On top of a small quadcopter's 2 mm frame plate, a lithium pack of 38 g and about 15 mm wide by 13 mm high must lie across the craft, go in and out by hand, and stay in when the craft hits a wall. The holder fixes to four 3.2 mm holes, 5.4 mm apart along the pack and 9.6 mm apart across it; thread-forming M2 × 2 screws with 4.5 mm heads can come from below. Measured from the centre of that pattern, a USB socket begins 10.3 mm to the front and a push button lies 10.2 mm to the rear, and both must stay usable. It works indoors, with several pack changes a day. Build quantity is 2,000 a year.

A closed elastic loop does the job without strap or latch. Its opening is 14.1 × 12.2 mm, so the pack stretches it by about 6% and is gripped all round. TPU recovers from that again and again. How well the loop, and its screws' 1.9 mm of thread in TPU, hold in a crash must be tested.

The loop is 9 mm long with 0.8 mm walls and a 1 mm floor. Both mouths flare by 0.25 mm a side, to 14.6 × 12.7 mm. That is still 0.4 mm narrower and 0.3 mm lower than the pack, so one edge is set in first and the loop is stretched over the other, from either side. Pads 0.45 mm proud on front and rear give the fingers a hold and still leave about 2 mm to the USB socket.

Four feet, 3.1 mm across, fill the plate's holes and take side loads directly. They end 0.1 mm short of the plate's underside, so the screw heads clamp on metal. The 1.6 mm pilots stop 0.5 mm below the pack. The screws must be no longer than 2 mm: a 3 mm screw would reach the pack.

It is injection moulded and drawn along the pack, with 0.75° draft from the middle. A slide forms the feet.

The model, in build123d:

```python
"""Battery holder. The origin lies 13 mm below the plate's underside, under the centre of the hole pattern; x runs along the pack, and the front is at -y."""

import math
from build123d import *

PLATE_Z, PLATE_T = 13, 2
PLATE_TOP = PLATE_Z + PLATE_T
M2_PILOT = 1.6
DRAFT = 0.75
FOOT_PITCH, FOOT_HOLE = (5.4, 9.6), 3.2  # seats of the holder's four feet
HOLDER_L, HOLDER_W, HOLDER_H, HOLDER_WALL, HOLDER_FLOOR, HOLDER_PAD, HOLDER_FLARE = 9, 15.7, 14, 0.8, 1, 0.45, (0.8, 0.25)
FOOT_D = FOOT_HOLE - 0.1
FOOT_L = PLATE_T - 0.1
FOOT_PILOT_L = 2.4

half, (flare_l, flare) = HOLDER_W / 2, HOLDER_FLARE
opening = (HOLDER_W - 2 * HOLDER_WALL, HOLDER_H - HOLDER_WALL - HOLDER_FLOOR)
middle = PLATE_TOP + HOLDER_FLOOR + opening[1] / 2
with BuildPart() as holder:
    with BuildSketch(Plane.YZ):
        with Locations((0, PLATE_TOP + HOLDER_H / 2)):
            RectangleRounded(HOLDER_W, HOLDER_H, 1.3)
    extrude(amount=HOLDER_L / 2, both=True, taper=DRAFT)
    with BuildSketch(Plane.YZ):
        with Locations((0, middle)):
            RectangleRounded(*opening, 0.5)
    extrude(amount=HOLDER_L / 2, both=True, taper=-DRAFT, mode=Mode.SUBTRACT)
    for side in (1, -1):  # flared mouths
        with BuildSketch(Plane.YZ.offset(side * (HOLDER_L / 2 - flare_l))):
            with Locations((0, middle)):
                RectangleRounded(*opening, 0.5)
        extrude(amount=side * flare_l, taper=-math.degrees(math.atan(flare / flare_l)), mode=Mode.SUBTRACT)
    with BuildSketch(Plane.XZ.offset(half - 0.3)):  # grip pads with bevelled edges
        with Locations((0, PLATE_TOP + 6.8)):
            Rectangle(4, 6.6)
    pad = extrude(amount=HOLDER_PAD + 0.3, taper=40)
    mirror(pad, about=Plane.XZ)
    with BuildSketch(Plane.XY.offset(PLATE_TOP + 0.3)):  # feet that fill the plate's holes and take its screws
        with GridLocations(*FOOT_PITCH, 2, 2):
            Circle(FOOT_D / 2)
    extrude(amount=-FOOT_L - 0.3)
    chamfer(holder.edges().group_by(Axis.Z)[0], 0.2)
    with BuildSketch(Plane.XY.offset(PLATE_TOP - FOOT_L)):
        with GridLocations(*FOOT_PITCH, 2, 2):
            Circle(M2_PILOT / 2)
    extrude(amount=FOOT_PILOT_L, mode=Mode.SUBTRACT)

result = holder.part
```
